The tool mount of a desktop arm has two side plates, 22.2 mm apart inside; this is the far one. With the wrist pivot as datum, x forward and z up, it turns on a 5.94 mm bush in a space 4.6 mm long. A 5.4 mm thick tool plate lies level between the sides, centred at x 26.5, z -3.7, with two tabs 7 mm wide, 16 mm apart and 2.4 mm long that this part must hold for good. M4 screws tie the sides together at x 49, z -4, over a spacer, and at x 33.9, z 21.2, over a 7 mm standoff that is 1 mm longer than the gap and needs centring. The mount carries 100 g and may be knocked sideways with 10 N at the tool plate. 100 a year.

A flat PLA print, 4.4 mm thick, leaves 0.2 mm of end play in the wrist's space. If this side had to take the whole knock, 10 N x 26.5 mm would bend the section beside the wrist eye, 11.6 mm wide, to 7 MPa. The outline can therefore follow the three holes closely, with radii of 8.8 mm at the wrist, 6.8 at the top and 4.8 at the front.

The wrist eye is reamed to 6 mm. Two slots, 7.2 x 5.6 mm, take the tool plate's tabs with 0.2 mm of play, which epoxy fills. They go right through, although the tabs are only 2.4 mm long.

On the inner face a socket 7.2 mm wide and 1 mm deep takes the standoff's extra length and centres it on its screw. I print with that face up, so the socket needs no support. Both screw holes are 4.3 mm.

The model, in CadQuery:

```python
"""Far tool cheek. The origin is on the wrist pivot, at the outer face. Forward is -x here, y is up, and the inner face is on z = T."""

from math import cos, radians, sin
import cadquery as cq

LEVEL_L = 40
LEVEL_FRONT_A = 148
T = 4.4  # every flat link
FLANGE_T = 0.6
STACK_PLAY = 0.2  # comes off the height of the near side's thrust boss; this side has none
BOSS_T = FLANGE_T - STACK_PLAY
EYE_D = 6
BUSH_SEAT_D = 5.9
BOSS_D = 11
M4_HOLE = 4.3
LEAD_IN = 0.4
TOOL_FRONT, TOOL_FRONT_R, TOOL_TOP_R, TOOL_WRIST_R = (-49, -4), 4.8, 6.8, 8.8
TOOL_MID = (-26.5, -3.7)
TAB_PITCH = 16
TAB_W = 7
TOOL_PLATE_T = 5.4
TAB_PLAY = 0.2
STANDOFF_D = 7
SOCKET_PLAY, STANDOFF_SOCKET = 0.2, 1


def along(origin, angle, u, v=0):
    """The point u along and v to the left of a line from origin."""
    a = radians(angle)
    return (origin[0] + u * cos(a) - v * sin(a), origin[1] + u * sin(a) + v * cos(a))


O = (0, 0)


def bore(d, length):
    """A through hole from z = 0 upward, with a lead-in at each mouth."""
    r = d / 2
    return (
        cq.Workplane("XZ")
        .polyline([(0, 0), (r + LEAD_IN, 0), (r, LEAD_IN), (r, length - LEAD_IN), (r + LEAD_IN, length), (0, length)])
        .close()
        .revolve(360, (0, 0), (0, 1))
    )


def socket(d, depth):
    """A flat-ended hole from z = 0 upward, with a lead-in at that mouth only."""
    r = d / 2
    return (
        cq.Workplane("XZ")
        .polyline([(0, 0), (r + LEAD_IN, 0), (r, LEAD_IN), (r, depth), (0, depth)])
        .close()
        .revolve(360, (0, 0), (0, 1))
    )


def thrust_boss():
    """Stands on a flat link's upper face, for the next link to run against."""
    return cq.Workplane("XY").circle(BOSS_D / 2).extrude(T + BOSS_T).faces(">Z").edges().chamfer(LEAD_IN)


near = False

top = along(O, LEVEL_FRONT_A, LEVEL_L)
cheek = (
    cq.Workplane("XY")
    .moveTo(0, -TOOL_WRIST_R)
    # heel
    .threePointArc((TOOL_WRIST_R, 0), along(O, 105, TOOL_WRIST_R))
    .spline([(-12, 8.1), (-21, 11.5), along(top, 5, TOOL_TOP_R)], includeCurrent=True)
    # horn
    .threePointArc(along(top, 90, TOOL_TOP_R), along(top, 195, TOOL_TOP_R))
    .spline([(-39.5, 11), (-42.5, 4), along(TOOL_FRONT, 90, TOOL_FRONT_R)], includeCurrent=True)
    # toe
    .threePointArc(along(TOOL_FRONT, 180, TOOL_FRONT_R), along(TOOL_FRONT, 270, TOOL_FRONT_R))
    .close()
    .extrude(T)
)
tab_slots = (
    cq.Workplane("XY", origin=(*TOOL_MID, 0))
    .rarray(TAB_PITCH, 1, 2, 1)
    .rect(TAB_W + TAB_PLAY, TOOL_PLATE_T + TAB_PLAY)
    .extrude(T)
)
m4_hole = cq.Workplane("XY").circle(M4_HOLE / 2).extrude(T)
cheek = cheek.cut(tab_slots).cut(bore(EYE_D, T)).cut(m4_hole.translate((*TOOL_FRONT, 0)))

if near:
    seat = socket(BUSH_SEAT_D, T + BOSS_T).rotate((0, 0, 0), (1, 0, 0), 180)
    cheek = cheek.union(thrust_boss().translate((*top, 0))).cut(seat.translate((*top, T + BOSS_T)))
else:
    # centres the standoff
    seat = socket(STANDOFF_D + SOCKET_PLAY, STANDOFF_SOCKET).rotate((0, 0, 0), (1, 0, 0), 180)
    cheek = cheek.cut(m4_hole.translate((*top, 0))).cut(seat.translate((*top, T)))

result = cheek
```
